- Closes a small greased gearbox, steadies its shafts, and makes a mirror nod three times a turn.
- Datum: output axis; heights from the housing's rim.
- Housing: a tongue 0.9 wide and 0.9 high at radius 35.1; ST2.2 screws at radius 31.8, headings 30°, 150°, 270°.
- Gears: tops at -1. Their 2 mm pins end at +0.7, at (0, -15), (-12.7, -19.6) and (-19.6, -9.8).
- Turntable: nylon hub, 9 across, turns endlessly at 30 rpm; its disc, radius 13.5, has its underside at +3.
- Mirror's follower: nylon ball of radius 1.5, circling at radius 19.4. Its centre must move between +8.3 and +13.7. Force 0.06 N.
- Light beam, 3 wide: leaves opposite the follower. With the follower at its highest it starts at +11.4 and dips 5°; nothing may block it.
- Indoors, 30,000 a year.

Bearing, cover and cam can be one piece if the material runs well against nylon and steel. Acetal does, and moulding repeats the cam's shape without machining.

The cover is 2 mm thick. A groove takes the housing's tongue with 0.15 mm of play each side and keeps dust out. The middle is thickened to 2.8 mm, which gives the 9.2 mm hub bore more length and stops 0.2 mm above the gears. Three blind seats of 2.1 mm steady the pins and keep them from climbing out.

The cam is a closed wavy wall, 1.6 mm thick at its top, and stands about 5 to 10 mm above the cover. Its profile is offset by the ball's radius, square to the slope, so the follower's centre takes the path asked for.

Three waves also keep the beam clear: an odd number puts a valley opposite every crest. The wall thickens toward its foot for release from the mould.

CAD program (build123d, mm):

```python
"""Gear lid. The housing's rim, from which the brief measures heights, is at z = 84."""

from math import asin, atan, cos, degrees, radians, sin, tan
from build123d import *

WALL = 2.0
DRAFT, RIB_DRAFT = 1.0, 0.6
RIB_TAPER = tan(radians(RIB_DRAFT))
RUNNING = 0.2
CLEAR_D = 2.6
OUTLET_HEADING = 225
LUG_AT = 60
LEDGE_AT = 10
HEAD_HEADING = OUTLET_HEADING + LUG_AT - LEDGE_AT
HOUSING_Z = 73
LID_Z = 84
LID_R = 36.8
HOUSING_FLOOR, LID_TOP = HOUSING_Z + WALL, LID_Z + WALL
TONGUE_R, TONGUE, TONGUE_PLAY = 35.1, 0.9, 0.15
LID_SCREW_R, LID_SCREW_AT = 31.8, 30
MODULE = 0.5
PINION_TEETH, WHEEL_TEETH = 12, (48, 42, 36, 30)  # from the output back to the motor
STAGE_HEADINGS = (270, 200, 125, 90)
FACE = 3
LEVEL_GAP = 0.5
LOW_Z = HOUSING_FLOOR + 1.5
HIGH_Z = LOW_Z + FACE + LEVEL_GAP
GEARS_TOP = HIGH_Z + FACE
PIN_D, PIN_L, PIN_Z, PIN_BOSS_D, END_FLOAT = 2, 11, HOUSING_Z + 0.7, 4.4, 0.2
TABLE_HUB_D = 9
PIVOT_Z = 95
TILT_MIN, TILT_MAX, TOE_ARM, TOE_R = 50, 95, 14, 1.5  # the beam, from upright; the mirror leans half as far
TILT_MID, TILT_SWING = (TILT_MAX + TILT_MIN) / 2, (TILT_MAX - TILT_MIN) / 2
CAM_R, CAM_T, CAM_WAVES = 19.4, 1.6, 3
DOT_HEADING, DOT_TILT = 235, 78
DOT_SWEEP = DOT_HEADING + 180 - HEAD_HEADING
CAM_PHASE = DOT_SWEEP - degrees(asin((DOT_TILT - TILT_MID) / TILT_SWING)) / CAM_WAVES
ON_BASE = (Align.CENTER, Align.CENTER, Align.MIN)


def polar(radius, angle):
    return radius * cos(radians(angle)), radius * sin(radians(angle))


def axles():
    """Output shaft, the three gear pins and the motor, each a centre distance from the one before."""
    places = [(0, 0)]
    for teeth, heading in zip(WHEEL_TEETH, STAGE_HEADINGS):
        dx, dy = polar(MODULE * (teeth + PINION_TEETH) / 2, heading)
        places.append((places[-1][0] + dx, places[-1][1] + dy))
    return places


AXLES = axles()


def thirds(first):
    return [first + k * 120 for k in range(3)]


def turned(points, start=0, arc=360, mode=Mode.ADD):
    """An (r, z) outline revolved about the upright axis, through arc from the heading start."""
    with BuildSketch(Plane.XZ.rotated((0, 0, start))) as section:
        Polygon(*points, align=None)
    return revolve(section.sketch, Axis.Z, arc, mode=mode)


def stud(d, root, tip, x=0, y=0, draft=DRAFT, mode=Mode.ADD):
    """A round boss or core pin between two heights, d across at its tip and wider toward its root."""
    height = abs(tip - root)
    with Locations(Pos(x, y, root) * Rot(0 if tip > root else 180, 0, 0)):
        if draft:
            Cone(d / 2 + height * tan(radians(draft)), d / 2, height, align=ON_BASE, mode=mode)
        else:
            Cylinder(d / 2, height, align=ON_BASE, mode=mode)


def bore(d, mouth, end, x=0, y=0, lead_in=0.3, draft=0):
    """A hole from the height of its mouth to that of its end, with a lead-in."""
    stud(d, mouth, end, x, y, draft, Mode.SUBTRACT)
    if lead_in:
        stud(d, mouth, mouth + (lead_in if end > mouth else -lead_in), x, y, 45, Mode.SUBTRACT)


def toe_height(angle):
    """Height of the middle of the holder's toe when the table stands at that heading."""
    return PIVOT_Z + TOE_ARM * sin(radians(TILT_SWING / 2 * sin(radians(CAM_WAVES * (angle - CAM_PHASE)))))


def cam_point(angle):
    """Heading and height of the point at which the toe touches the cam."""
    slope = atan((toe_height(angle + 0.5) - toe_height(angle - 0.5)) / (CAM_R * radians(1)))
    return angle + degrees(TOE_R * sin(slope) / CAM_R), toe_height(angle) - TOE_R * cos(slope)


def cam_wave():
    """One wave of the cam wall, from valley to valley."""
    foot, period = LID_TOP - 0.5, 360 // CAM_WAVES
    with BuildPart() as wave:
        for angle in range(0, period + 1, 4):
            heading, top = cam_point(CAM_PHASE - period / 4 + angle)
            root = CAM_T / 2 + (top - foot) * RIB_TAPER
            with BuildSketch(Plane.XZ.rotated((0, 0, heading))):
                Polygon((CAM_R - root, foot), (CAM_R + root, foot), (CAM_R + CAM_T / 2, top), (CAM_R - CAM_T / 2, top), align=None)
        loft()
    return wave.part


groove, thrust, hub = TONGUE / 2 + TONGUE_PLAY, GEARS_TOP + END_FLOAT, TABLE_HUB_D / 2
with BuildPart() as lid:
    turned([(0, thrust), (hub + 1.3, thrust), (hub + 1.8, LID_Z), (TONGUE_R - groove, LID_Z), (TONGUE_R - groove, LID_Z + TONGUE + 0.1),
            (TONGUE_R + groove, LID_Z + TONGUE + 0.1), (TONGUE_R + groove, LID_Z), (LID_R, LID_Z), (LID_R, LID_TOP - 0.4), (LID_R - 0.4, LID_TOP), (0, LID_TOP)])
    bore(TABLE_HUB_D + RUNNING, LID_TOP, thrust)
    # Blind seats that steady the gear pins and keep them in
    for x, y in AXLES[1:-1]:
        stud(PIN_BOSS_D, LID_Z, thrust, x, y)
        bore(PIN_D + 0.1, thrust, PIN_Z + PIN_L + 0.5, x, y)
    for heading in thirds(LID_SCREW_AT):
        bore(CLEAR_D, LID_TOP, LID_Z, *polar(LID_SCREW_R, heading), lead_in=0)
    # The wavy cam wall, a closed ring
    wave = cam_wave()
    with PolarLocations(0, CAM_WAVES):
        add(wave)

result = lid.part
```
